In the rear body of a drone, a video transmitter and a motor controller sit side by side under a fan. They need a common base that can be lifted out as a unit through a hatch opening 84 mm wide.

The body has four posts with M3 inserts on a 61 mm square; its centre is the datum, x forward, y left. Hexagon standoffs, 5.5 mm across flats, stand on the base over these posts, and their 6 mm studs pass through it into the inserts.

The transmitter is 36 mm square, centred at y 16. It has M3 threads 5.5 mm deep on a 30.5 mm square, open downward. Its 6 mm aerial points down at x -22, y 16. The controller, 48 × 24 mm, is taped on at y -18. Both together weigh under 50 g. The base must not conduct. Thirty a year.

A light, flat part that must insulate: 3 mm plywood, cut by laser in one pass with all its holes. Tape holds well on it, and with less than 50 g to carry, strength isn't an issue.

The thickness suits the screws. The standoffs' 6 mm studs keep 3 mm for the inserts below, and M3 × 8 screws from underneath enter the transmitter by 5 mm of its 5.5.

The tray is 72 mm square with 5 mm corners. That leaves 5.5 mm from each post hole's centre to the edge and passes the 84 mm hatch opening with 6 mm to spare on each side.

All screw holes are 3.4 mm, four on the 61 mm square and four on the transmitter's 30.5 mm square. An 8 mm hole lets the aerial through with 1 mm clearance all round. The controller needs no holes; it lies beside the transmitter with 4 mm between them.

The model, in build123d:

```python
"""Avionics tray."""

from build123d import *

M3_CLEAR = 3.4
AERIAL_D = 6
PLY = 3
BOARD = 72
BOARD_HOLES = 61
VIDEO_Y = 16
VIDEO_HOLES = 30.5
VIDEO_AERIAL_X = -22


def stack_plate():
    with BuildSketch() as plan:
        RectangleRounded(BOARD, BOARD, 5)
        with GridLocations(BOARD_HOLES, BOARD_HOLES, 2, 2):
            Circle(M3_CLEAR / 2, mode=Mode.SUBTRACT)
    return plan.sketch


def square(pitch):
    return [(a * pitch / 2, b * pitch / 2) for a in (1, -1) for b in (1, -1)]


with BuildPart() as tray:
    with BuildSketch():
        add(stack_plate())
        with Locations(*[(x, VIDEO_Y + y) for x, y in square(VIDEO_HOLES)]):
            Circle(M3_CLEAR / 2, mode=Mode.SUBTRACT)
        with Locations((VIDEO_AERIAL_X, VIDEO_Y)):
            Circle(AERIAL_D / 2 + 1, mode=Mode.SUBTRACT)
    extrude(amount=PLY)

result = tray.part
```
